We need 12,000 a year of the piece that ends the outer half of a drone's folding arm, joins its carbon tube to the hinge, and takes 65 N m of bending from the rotor. Measured outwards along the arm from the point beside the hinge pin, the vertical 8 mm pin stands 25 mm to the side between ears 20 mm apart; the fork's hollow 5° face, 45 mm outside with a 36 mm bore, lies at 28 mm and has a slot 20 mm high towards the pin; and the tube, 35 mm outside and 32 mm inside, starts at 32.4 mm, where its inner edge is chamfered 0.8 mm, with a 3.3 mm rivet hole in each side at 50 mm. A lock sleeve, 42.6 mm inside over the joint and 35.4 mm over the tube, must pull this piece against the fork, and a 9 mm bundle of leads runs through it, outdoors.

The bending passes from a clamped face into a thin tube within a few millimetres, which asks for metal. The cranked shape and the volume point to die casting, in A380, parted through the arm's axis with a side core for the leads.

A 42 mm flange, 4 mm thick, fits inside the sleeve and gives it a ledge 3.3 mm wide to pull on. Its front is a 5° cone, which gives the die its draft. It is too flat to centre itself in the fork, since at a friction coefficient of 0.2 anything under 11° sticks; the pin and the ears place it. The spigot is 31.7 mm across, which leaves 0.15 mm all round for adhesive, and reaches 52 mm into the tube.

Behind the flange its bore narrows to 23 mm. There the wall is about 4.2 mm and the stress 64 N m / 2,200 mm³ = 29 MPa. A 1.2 mm round eases the corner. The rivets sit at the sides, where bending is least. The lug is cranked so that it dives from the pin under the sleeve, and only its eye is the full 20 mm high.

The leads bend over the bore's front mouth whenever the arm folds, and a sharp edge there can chafe them through. Both mouths are therefore rounded to 0.5 mm after casting, before any leads go in; the die can't form the front round, as it would be an undercut. That round takes up 0.7 mm of the front face, and a mouth of the full 23 mm would cut 0.5 mm into the lug. So the bore narrows once more, to 20 mm at the front, which leaves 1 mm of face below the lug and ample room for the 9 mm bundle.

The part in build123d (millimetres):

```python
"""Hinge tongue."""

import math
from build123d import *

TUBE_D = 35
PIN_Y = 25
PIN_D = 8
NOSE_D = 45
BUTT_X, SEAT_ANGLE = 28, 5  # where fork and tongue meet
EYE_D, EYE_H, LUG_H, LUG_Y, LUG_KNEE, LUG_DRAFT, LUG_ROOT = 16, 20, 19.5, (11, 18), 5, 1.5, 0.8
FLANGE_D = 42
FLANGE_T = 4
SPIGOT_D, SPIGOT_BORE, SPIGOT_END, SPIGOT_ROOT, CORE_DRAFT = 31.7, 26.4, 84, 1.2, 1.3  # the tongue goes on inside the tube
THROAT_D, THROAT_END, THROAT_RUNOUT = 23, 36, 46  # the bore narrows under the spigot's root, where it is bent most
MOUTH_D, MOUTH_END, MOUTH_ROUND = 20, 34, 0.5  # and again toward the front, so that its rounded edge stays clear of the lug
RIVET_X = 50
RIVET_D = 3.2


def tan(degrees):
    return math.tan(math.radians(degrees))


def turned(points, axis=Axis.Z):
    """A solid of revolution: (radius, height) points about Z, or (x, radius) points about X."""
    with BuildPart() as solid:
        with BuildSketch(Plane.XZ):
            Polygon(*points, align=None)
        revolve(axis=axis)
    return solid.part


def drafted(face, height, taper):
    """A face in XY drawn out to both sides, with draft from that parting."""
    with BuildPart() as solid:
        extrude(face, amount=height, taper=taper)
        mirror(about=Plane.XY)
    return solid.part


def seat_x(radius):
    """The shallow cone on which fork and tongue meet."""
    return BUTT_X - (NOSE_D / 2 - radius) * tan(SEAT_ANGLE)


def spigot_inside(x):
    return SPIGOT_BORE / 2 + (x - BUTT_X) * tan(CORE_DRAFT)


def tongue_bore():
    """What the tongue's side core forms: the leads' way, from a round mouth under the lug's root out into the spigot."""
    start, end = BUTT_X - 2, SPIGOT_END + 1
    throat = [(x, THROAT_D / 2 + (x - BUTT_X) * tan(CORE_DRAFT)) for x in (MOUTH_END, THROAT_END)]
    return turned([(start, 0), (start, MOUTH_D / 2 - 0.2), *throat, (THROAT_RUNOUT, spigot_inside(THROAT_RUNOUT)), (end, spigot_inside(end)), (end, 0)], Axis.X)


def shoulder_x(radius):
    """The back of the tongue's flange, which the sleeve pulls on."""
    return BUTT_X + FLANGE_T + (FLANGE_D / 2 - radius) * tan(SEAT_ANGLE)


def tongue_casting():
    flange, r = FLANGE_D / 2, SPIGOT_D / 2
    knee = (LUG_KNEE, LUG_Y[0] + EYE_D / 2)
    with BuildSketch() as lug:  # cranked from the pin in under the sleeve
        SlotArc(Edge.make_line(knee, (0, PIN_Y)), EYE_D)
        with Locations((LUG_KNEE, LUG_Y[0])):
            Rectangle(BUTT_X + FLANGE_T / 2 - LUG_KNEE, LUG_Y[1] - LUG_Y[0], align=Align.MIN)
        fillet(lug.vertices().filter_by_position(Axis.Y, LUG_Y[1] - 0.01, LUG_Y[1] + 0.01).sort_by(Axis.X)[-2], 1.5)
    with BuildSketch() as cores:  # a lead for the pin's hole, and the knee's middle
        with Locations((0, PIN_Y)):
            Circle(PIN_D / 2 - 0.8)
        with Locations((knee[0] + 1.5, knee[1] - 1.5)):
            Circle(2.2)
    with BuildPart() as tongue:
        with BuildSketch(Plane.XZ) as section:
            Polygon((seat_x(9), 0), (seat_x(9), 9), (seat_x(flange), flange), (shoulder_x(flange), flange), (shoulder_x(r), r), (SPIGOT_END - 2, r), (SPIGOT_END, r - 0.3), (SPIGOT_END + 0.5, 9), (SPIGOT_END + 0.5, 0), align=None)
            fillet(section.vertices().sort_by_distance((shoulder_x(r), r, 0))[0], SPIGOT_ROOT)
        revolve(axis=Axis.X)
        add(drafted(lug.sketch, LUG_H / 2, LUG_DRAFT))
        fillet(tongue.edges().filter_by(lambda edge: abs(edge.center().X - BUTT_X) < 1 and abs(edge.center().Y - LUG_Y[1]) < 0.3), LUG_ROOT)
        with Locations((0, PIN_Y)):  # the faces that the ears press on
            Cylinder(EYE_D / 2 - 0.5, EYE_H)
        add([tongue_bore(), drafted(cores.sketch, EYE_H / 2, -3)], mode=Mode.SUBTRACT)
    return tongue.part


with BuildPart() as tongue:
    add(tongue_casting())
    front = tongue.edges().filter_by(GeomType.CIRCLE).filter_by(lambda edge: abs(edge.radius - MOUTH_D / 2) < 0.1)
    fillet([*front, *tongue.edges().group_by(Axis.X)[-1]], MOUTH_ROUND)  # both mouths, after casting, so that they can't chafe the leads
    with Locations((0, PIN_Y)):
        Cylinder(PIN_D / 2, EYE_H, mode=Mode.SUBTRACT)
    with Locations((RIVET_X, 0, 0)):
        Cylinder(RIVET_D / 2 + 0.05, TUBE_D, rotation=(90, 0, 0), mode=Mode.SUBTRACT)

result = tongue.part
```
